We need the slide block that carries a robot's sprung track idler; 120 a year, exposed to grit and water.

Datum is on the face of the 12 mm frame plate, x forward along the slide, z outward. Two 22 mm rods run along x at y ±22, z 27, each in two bought bushes 22 × 25 × 25 long. The idler's axis is 200 ahead at z 83. At full forward travel the spring's seat must stop against the block at x −59. With the idler released, its carrier comes back to x 59. The front damper's post, 32 mm thick, stands on the plate at x 12.5, 51 above the slide's middle line.

In hard reverse the track pushes the idler back with 4.5 kN, held in line with the upper rod, and pulls it down across the slide with 1.9 kN. The block must not rely on friction against turning on the plate. You may have the plate cut and tapped. At fitting the block starts 24 mm forward and slides back, so that the seat enters its spring.

The push acts 83 − 27 = 56 mm outside the rods, a moment of 252 N m. The two contacts fix the length at 118 mm, so I put a lug at each end. The bushes then sit 93 mm apart and carry 252 / 0.093 / 2 = 1.35 kN each from it. The downward pull acts 200 mm ahead and, with the 22 mm side offset of the push, makes 380 + 99 = 479 N m across the slide. Each front bush takes 479 / 0.093 / 2 N and a quarter of the pull, 3.05 kN in all. The pull also twists the pair of rods. Only the carrier ties them together, so nearly all of this falls on the front bushes, and adds 1.9 × 56 / 44 = 2.4 kN outward at the upper one. That one carries about 4.9 kN, or 9 MPa, which is little for a bronze bush.

The block is milled from 6061, with a 14 mm base and lugs 28 thick and 46 high. Between the lugs the base narrows to 56 mm, and the damper's post stands there, 2.5 mm clear of the ear. Each rod's two seats are reamed in one stroke, which keeps them in line.

The moment lifts the front end. Two M10 screws therefore stand on ears there, 104 mm from the rear edge, with about 1.2 kN each. The downward pull adds 1.9 × 87 / 109 = 1.5 kN to the upper one, and its 2.7 kN is still far below an M10's preload. A third sits between the rods. A tongue 64 × 24 × 8 in a longer slot in the plate stops turning, yet allows the 24 mm slide at fitting. It bears 1.9 × 175 + 99, about 430 N m, without help from friction: once bedded in, its 40 mm flats see 210 MPa at their ends. 6061-T6 yields at 276, but the plate's 304 stainless at about 205, so the slot gives a little there and the load spreads along the flats. At 205 MPa on half of each flat they hold 205 × 8 × 20 N, 20 mm apart, or about 650 N m. The base's inside corners have a 10 mm radius for the cutter.

The model, in CadQuery:

```python
"""Idler guide."""

import cadquery as cq

CLEAR = {3: 3.4, 4: 4.5, 5: 5.5, 6: 6.6, 8: 9, 10: 11, 12: 13.5}
SLIDE_Y = 22
SLIDE_OUT = 27
SLIDE_BUSH = (25, 25)
SLIDE_L, SLIDE_LUG, SLIDE_BASE, SLIDE_WAIST, SLIDE_EARS, SLIDE_TONGUE = 118, (28, 80, 46), 14, 56, 120, (64, 24, 8)
SLIDE_SCREWS = [(45, -49), (45, 49), (-20, 0)]
TONGUE_X = 25

BUSH_SEATS = [(y, SLIDE_OUT) for y in (-SLIDE_Y, SLIDE_Y)]


def make_idler_guide():  # its tongue stands in the side plate, so that no screw bears the idler's moment by friction
    lug = (SLIDE_L - SLIDE_LUG[0]) / 2
    inner = lug - SLIDE_LUG[0] / 2
    ears = (
        cq.Workplane("XY")
        .center(lug, 0)
        .rect(SLIDE_LUG[0], SLIDE_EARS)
        .extrude(SLIDE_BASE)
        .edges("|Z")
        .fillet(8)
    )
    foot = cq.Workplane("XY").center(-lug, 0).rect(*SLIDE_LUG[:2]).extrude(SLIDE_BASE)
    inside_corners = cq.selectors.BoxSelector(
        (-inner - 1, -SLIDE_WAIST / 2 - 1, -1),
        (inner + 1, SLIDE_WAIST / 2 + 1, SLIDE_BASE + 1),
    )
    base = (
        cq.Workplane("XY")
        .rect(SLIDE_L, SLIDE_WAIST)
        .extrude(SLIDE_BASE)
        .union(foot)
        .union(ears)
        .edges("|Z")
        .edges(inside_corners)
        .fillet(10)
    )
    lugs = cq.Workplane("XY").pushPoints([(-lug, 0), (lug, 0)]).rect(*SLIDE_LUG[:2]).extrude(SLIDE_LUG[2])
    tongue = cq.Workplane("XY").center(TONGUE_X, 0).slot2D(*SLIDE_TONGUE[:2]).extrude(-SLIDE_TONGUE[2])
    bushes = cq.Workplane("YZ").pushPoints(BUSH_SEATS).circle(SLIDE_BUSH[0] / 2).extrude(SLIDE_L, both=True)
    screws = cq.Workplane("XY").pushPoints(SLIDE_SCREWS).circle(CLEAR[10] / 2).extrude(SLIDE_BASE)
    return base.union(lugs).union(tongue).cut(bushes).cut(screws)


result = make_idler_guide()
```
